- The arm of a small swing clamp: it carries the clamping force from the cylinder's rod out to the work.
- Datum: the rod's axis and the arm's underside, mm upwards.
- Rod: a 12.94 mm spigot with a flat end at 5, tapped M6, 11 deep.
- At 35 from the axis, parallel to it: an M6 threaded bolt that presses on the work, with a lock nut under the arm.
- The cylinder's top, 35 across, passes 4 below.
- Loads: 337 N upwards at the bolt; 3.75 N m about the rod if the arm is blocked in mid-swing.
- The user points the arm in any direction with hand tools, and takes it off again.
- Room: 45 from the axis, 20 high.
- It swings 90 degrees in under 0.1 s, among chips and coolant.
- 2,000 a year.

Any direction means no key and no flats, and easy removal speaks against a taper. So the arm sits on the rod's flat end, and a 13 mm socket only centres it. An M6 screw at 12 N m pulls about 10 kN through a 4.6 mm web. The face then stays shut to 20 N m, against 337 × 35 = 11.8, and grips to about 7 N m, against 3.75.

I mill it from 16 mm square bright bar in 11SMnPb30 and black it. The square lets a 16 mm spanner hold the arm while the screw is tightened. An 11 mm counterbore, 6.4 mm deep, sinks the 6 mm screw head. Through the seat the section is mostly holes, yet it would see only about 70 MPa with the full moment.

The arm runs 40 mm out and 10 mm back. Its last 20 mm slope down to 12 mm, which saves mass where the swing feels it most and still leaves 13 mm of thread at the bolt.

CAD program (CadQuery, mm):

```python
"""Arm."""

import cadquery as cq

EDGE, LEAD_IN = 0.5, 0.3
COVER_Z = 0.2
COVER_H = 15.8
PISTON_Z = COVER_Z + COVER_H
ROD_L = 58
SPIGOT_D = 13
ARM_Z, ARM_SIDE, ARM_L, ARM_TAIL, REACH = 69, 16, 50, 10, 35
ARM_SLOPE_L, ARM_TIP_H, ARM_EDGE_R = 20, 12, 1
ARM_CBORE_D, ARM_CBORE_DEPTH, ARM_CBORE_EDGE, ARM_HOLE = 11, 6.4, 0.2, 6.6  # DIN 974 counterbore for ISO 4762 M6
SOCKET_DEPTH = PISTON_Z + ROD_L - ARM_Z
BOLT_M = 6

tip = ARM_TAIL - ARM_L
arm = (
    cq.Workplane("XZ")
    .polyline([(tip, 0), (ARM_TAIL, 0), (ARM_TAIL, ARM_SIDE), (tip + ARM_SLOPE_L, ARM_SIDE), (tip, ARM_TIP_H)])
    .close()
    .extrude(ARM_SIDE / 2, both=True)
)
rounded = arm.edges("not(|Y or |Z)").fillet(ARM_EDGE_R)
arm = arm.faces("|X").edges().chamfer(EDGE).intersect(rounded)

# Socket for the rod's spigot; its floor is the seat
arm = arm.faces("<Z").workplane(origin=(0, 0, 0)).hole(SPIGOT_D, SOCKET_DEPTH)
arm = arm.faces("<Z").edges("%CIRCLE").chamfer(LEAD_IN)

arm = (
    arm.faces(">Z")
    .workplane(origin=(0, 0, ARM_SIDE))
    .cboreHole(ARM_HOLE, ARM_CBORE_D, ARM_CBORE_DEPTH)
)
arm = arm.faces(">Z").edges("%CIRCLE").chamfer(ARM_CBORE_EDGE)

arm = (
    arm.faces("<Z")
    .workplane(origin=(-REACH, 0, 0))
    .cskHole(BOLT_M, BOLT_M + 2 * LEAD_IN, 90)
)

result = arm
```
